- Job: carries one upper track roller of a tracked robot and lets it move up and down on a spring, to tension the track. 100 a year.
- Datum: the roller's axle, in its normal running position.
- Axle: runs in two 6204 bearings (20 × 47 × 14), side by side about the track's middle plane.
- Guide: a plastic way 12.2 mm along the track and 18.2 mm across it, from 90 to 126 mm below the axle.
- Travel: 12 mm down, 22 mm up, with a stop at each end. Cross pins 5 mm thick and 26 mm long serve as stops. The guide's underside has a recess 14 mm deep for the lower one.
- Spring: 36 mm outside, 29 mm inside, 54 mm long as fitted, standing on the guide.
- Room: the wheel discs leave 44 mm between them at 28 mm diameter, widening evenly to 52 mm at 56 mm, and 64 mm beyond 60 mm diameter. Within 28 mm their bosses reach in to the bearings. The track's guide horns pass 32 mm above the axle.
- Load: 600 N down and 120 N along the track when reversing hard. Mud and water.

The carrier is a bearing hub on a sliding stem. I mill both from one 7075-T6 plate, so no joint lies between them.

The stem is 12 × 18 mm, which leaves 0.2 mm of play in the guide and stops the roller from twisting. Bending is worst with the roller fully up, when the guide's mouth is 112 mm from the axle. There 120 N gives 13.4 N m; the section has 18 × 12² / 6 = 432 mm³, so the stress is 31 MPa.

A 38 mm wide shoulder, 36 mm below the axle, takes the spring. The pin holes lie 75.5 and 136.5 mm below the axle, which sets the 12 and 22 mm of travel.

The hub is 60 mm across, which leaves 2 mm to the track's guide horns, and 40 mm long, at least 3.8 mm clear of the discs at each end. Its bearings sit between a 6 mm lip and a circlip groove, so the seat is bored from one side. Inner corners have 4.2 mm radii for the cutter.

CAD program (CadQuery, mm):

```python
"""Roller carrier. Its rectangular stem slides in the plastic guide between two cross pins.
The axle lies along z, with z = 0 in the track's middle plane; y points up."""

import cadquery as cq

TIGHT = 0.02
WHEEL_SEAT = 47 - TIGHT
CLIP_GROOVE = 49.5
HUB_D = 60
HUB_HALF = 20
WEB_HALF = 9
GUIDE_TOP = 90
GUIDE_H = 36
ROLLER_DROP = 12
ROLLER_RISE = 22
GUIDE_RECESS = 14
STEM_W, STEM_PINS = 12, [(0, ROLLER_DROP - GUIDE_TOP + 2.5), (0, GUIDE_RECESS - GUIDE_TOP - GUIDE_H - ROLLER_RISE - 2.5)]
STEM_L = 6 - STEM_PINS[1][1]


def wheel_hub(body):
    """The seat of two 6204 bearings, between a lip and a DIN 472 circlip"""
    hub = cq.Workplane("XY").circle(HUB_D / 2).extrude(HUB_HALF, both=True)
    groove = cq.Workplane("XY", origin=(0, 0, 14)).circle(CLIP_GROOVE / 2).extrude(1.85)
    return (
        body.union(hub)
        .copyWorkplane(cq.Workplane("XY", origin=(0, 0, HUB_HALF)))
        .cboreHole(41, WHEEL_SEAT, HUB_HALF + 14)
        .faces(">Z")
        .edges(cq.selectors.RadiusNthSelector(0))
        .chamfer(0.5)
        .cut(groove)
    )


# The web, with its inner corners rounded
inner_corners = cq.selectors.BoxSelector((-20, -30, -1), (20, -20, 1)) + cq.selectors.BoxSelector(
    (-STEM_W / 2 - 1, -37, -1), (STEM_W / 2 + 1, -35, 1)
)
carrier = (
    cq.Workplane("XY")
    .circle(HUB_D / 2)
    .extrude(WEB_HALF, both=True)
    .union(cq.Workplane("XY").center(0, -18).rect(38, 36).extrude(WEB_HALF, both=True))
    .union(cq.Workplane("XY").center(0, -STEM_L / 2).rect(STEM_W, STEM_L).extrude(WEB_HALF, both=True))
    .edges("|Z")
    .edges(inner_corners)
    .fillet(4.2)
)

carrier = wheel_hub(carrier)

result = (
    carrier.copyWorkplane(cq.Workplane("XY", origin=(0, 0, WEB_HALF)))
    .pushPoints(STEM_PINS)
    .hole(5, 2 * WEB_HALF)
)
```
